Design one cross member that serves everywhere across a machine frame: 13 per machine, 1,300 a year. It fits between two parallel members whose facing sides are 870 mm apart. Those members are 40 mm wide, with a slot along the middle whose lip is 4.5 mm thick. An M8 x 25 button-head screw at each end, on the centre line, hooks behind that lip and is tightened from outside. Table sheet, floor sheet, panels and cable clips fasten to its top, bottom and sides with M5 T-slot nuts, slot 8 of the 40-series. The hardest place is at the top of the frame, where it bears one end of a travelling bridge: 160 N at mid-length. Sag there should stay under 0.5 mm.

With nuts wanted on all four sides, this is a length of 40 x 40 slotted profile, 6063-T6, sawn to 870 mm and anodised. The two saw cuts set the frame's width and squareness, so they matter more than anything else on the piece.

The profile's core hole is 6.8 mm, already the tapping size for M8. Each end is tapped 24 mm deep. The 25 mm screw loses 4.5 mm in the neighbour's lip, so 20.5 mm enters, about two and a half diameters in aluminium.

Taken as simply supported, 160 N at the middle gives 160 x 870³ / (48 x 69,000 x 109,000) = 0.3 mm of sag, inside the limit. There are no cross holes: nothing has to be reached through this member, and without them it has no right or wrong way round.

The model, in CadQuery:

```python
"""Short rail."""

import cadquery as cq

BAR = 40
SLOT_LIP = 4.5
CORE = 6.8
WIDTH = 950
SHORT = WIDTH - 2 * BAR
THREAD, THREAD_DEPTH = 8, 24

half, lip = BAR / 2, BAR / 2 - SLOT_LIP

slot = (
    cq.Workplane("XY")
    .polyline([
        (-4.1, half), (-4.1, lip), (-10.25, lip), (-10.25, 12), (-6, 7.8),
        (6, 7.8), (10.25, 12), (10.25, lip), (4.1, lip), (4.1, half),
    ])
    .close()
    .extrude(SHORT)
)

void = (
    cq.Workplane("XY")
    .polyline([(12.3, 12.3), (18, 12.3), (18, 18), (12.3, 18)])
    .close()
    .extrude(SHORT)
    .edges("|Z").edges("not >(1,1,0)").fillet(0.5)
    .edges("|Z").edges(">(1,1,0)").fillet(1.5)
)

# The 40 x 40 profile, with a slot in each side and a void in each corner
rail = cq.Workplane("XY").rect(BAR, BAR).extrude(SHORT).edges("|Z").fillet(3)
for angle in (0, 90, 180, 270):
    rail = rail.cut(slot.rotate((0, 0, 0), (0, 0, 1), angle))
    rail = rail.cut(void.rotate((0, 0, 0), (0, 0, 1), angle))

# Rounded slot mouths
rail = (
    rail.edges("|Z")
    .filter(lambda e: max(abs(e.Center().x), abs(e.Center().y)) > half - 0.1
            and min(abs(e.Center().x), abs(e.Center().y)) < 5)
    .fillet(0.5)
)

# Core hole, threaded at both ends
result = (
    rail
    .faces(">Z").workplane(origin=(0, 0, SHORT)).cboreHole(CORE, THREAD, THREAD_DEPTH)
    .faces("<Z").workplane(origin=(0, 0, 0)).hole(THREAD, THREAD_DEPTH)
)
```
